- Holds a depth camera that looks forward from between a drone's two front rotor guards.
- Guards: upright cylinders, 210 mm outer radius, axes at x = ±212 mm. Datum: midway between the axes, at the guards' mid height; y forward.
- Guard screws: M3, at (±58.4, 143.2), 8 mm above and below mid height, square to the guard's surface.
- Camera: 30 g, 34 mm wide and 43 mm high, centred 11.5 mm up. Its shoulder sits at y = 181, with 17 mm of body in front. Behind is a 28 x 37 x 12 mm back with two M3 threads 12 mm above and below centre, and a USB-C socket in the middle.
- The guards, which reach y = 210, must touch a wall before anything here does.
- The plug's overmould is 12.35 x 6.5 mm.
- 20 a year, indoors.

With 30 g to carry, fit matters more than strength. Feet that follow two cylinders, slanting wings and a pocket for the camera come out as one piece in sintered nylon, with no tool to pay for.

The camera's back sinks into a recess 12 mm deep, and two M3 screws hold it through a 3 mm floor. An opening of 14 x 8.5 mm lets the plug through. Lips 13 mm long shelter the camera's top and bottom and leave the sides open. They end at y = 194 and the camera at 198, so the guards meet a flat wall 12 mm earlier.

Each wing is 3 mm thick and 28 mm high, deep enough to keep the camera from nodding, with two 17 mm holes to save weight. The feet are 3 mm thick and curved to the guard's 210 mm, so their screws don't dent its thin wall.

CAD program (build123d, mm):

```python
"""Camera bridge.

The origin is on the floor under the drone's middle, and y points to the rear: the brief's datum lies at (0, -212, 409).
Right and left are as seen from the front.
"""

from functools import cache
from math import cos, radians, sin, sqrt
from build123d import *

HALF_PITCH = 212  # rotor axis from either centre line
REACH = HALF_PITCH * sqrt(2)  # rotor axis from the middle: a 600 wheelbase
ARM_Z = 409
ARM_ANGLES = (-45, 45, 135, 225)  # front right, rear right, rear left, front left
M3_CLEAR = 3.4
DUCT_R = 210
WALL_T = 0.5
RIM_T = 0.8
WALL_IN = DUCT_R - WALL_T
RIM_IN = WALL_IN - RIM_T
POST_T = 3
POST_IN = RIM_IN - POST_T
CAMERA_W, CAMERA_H, CAMERA_Y, CAMERA_Z, CAMERA_BACK, CAMERA_BOLT = 34, 43, -393, 420.5, 12, 12
USB_WAY = (14, 8.5)  # passes a USB-C plug's overmould, 12.35 x 6.5
BRIDGE_T, BRIDGE_H, BRIDGE_LIP, BRIDGE_HOLE = 3, 28, 13, 17
BRIDGE_SCREW, BRIDGE_ROOT, BRIDGE_PITCH = -92, -95, 16  # angles on the front right duct; height between the screws
UP = (Align.CENTER, Align.CENTER, Align.MIN)
DOWN = (Align.CENTER, Align.CENTER, Align.MAX)


def polar(r, angle):
    return r * cos(radians(angle)), r * sin(radians(angle))


def radial(angle, z=0, r=0):
    """A place at radius r whose z axis points outward."""
    return Rot(0, 0, angle) * Pos(r, 0, z) * Rot(0, 90, 0)


def band(r0, r1, start, end):
    """A sector of a ring."""
    with BuildSketch() as sketch:
        with BuildLine():
            CenterArc((0, 0), r0, 1, end - start)
            CenterArc((0, 0), r1, 1, end - start)
            Line(polar(r0, 1), polar(r1, 1))
            Line(polar(r0, 1 + end - start), polar(r1, 1 + end - start))
        make_face()
    return sketch.sketch.rotate(Axis.Z, start - 1)


def radial_holes(holes, r0=POST_IN - 12, r1=DUCT_R + 4):
    """Drills for holes (angle, height, diameter) through a duct."""
    return [radial(a, z, r0) * Cylinder(d / 2, r1 - r0, align=UP, mode=Mode.PRIVATE) for a, z, d in holes]


@cache
def make_camera_bridge():
    """A cradle for the depth camera on two pierced wings, each with a foot on a front duct."""
    duct = Rot(0, 0, ARM_ANGLES[0]) * Pos(REACH, 0, ARM_Z)
    root, tip = (duct * Pos(*polar(DUCT_R + BRIDGE_T / 2, BRIDGE_ROOT))).position, Vector(CAMERA_W / 2, CAMERA_Y + BRIDGE_T, ARM_Z)
    foot = band(DUCT_R, DUCT_R + BRIDGE_T, BRIDGE_ROOT - 0.6, BRIDGE_SCREW + 1.6)
    with BuildPart() as bridge:
        with BuildSketch(Plane(tip, x_dir=root - tip, z_dir=(root - tip).cross(Vector(0, 0, 1)))):
            Rectangle((root - tip).length, BRIDGE_H, align=(Align.MIN, Align.CENTER))
            with Locations((15, 0), (36, 0)):
                Circle(BRIDGE_HOLE / 2, mode=Mode.SUBTRACT)
        extrude(amount=BRIDGE_T / 2, both=True)
        extrude(duct * foot, BRIDGE_H / 2, both=True)
        add([duct * hole for hole in radial_holes([(BRIDGE_SCREW, b * BRIDGE_PITCH / 2, M3_CLEAR) for b in (-1, 1)])], mode=Mode.SUBTRACT)
        mirror(about=Plane.YZ)
        face = Plane((0, CAMERA_Y, CAMERA_Z), x_dir=(1, 0, 0), z_dir=(0, -1, 0))
        with Locations(face):
            Box(CAMERA_W + 1, CAMERA_H + 2 * BRIDGE_T, CAMERA_BACK + BRIDGE_T, align=DOWN)
            Box(CAMERA_W + 1, CAMERA_H + 2 * BRIDGE_T, BRIDGE_LIP, align=UP)
            Box(CAMERA_W + 2, CAMERA_H + 0.4, BRIDGE_LIP, align=UP, mode=Mode.SUBTRACT)
            Box(CAMERA_W - 5.6, CAMERA_H - 5.6, CAMERA_BACK, align=DOWN, mode=Mode.SUBTRACT)
            Box(*USB_WAY, 2 * CAMERA_BACK, align=DOWN, mode=Mode.SUBTRACT)
            with Locations((0, CAMERA_BOLT), (0, -CAMERA_BOLT)):
                Cylinder(M3_CLEAR / 2, 2 * CAMERA_BACK, align=DOWN, mode=Mode.SUBTRACT)
    return bridge.part


result = make_camera_bridge()
```
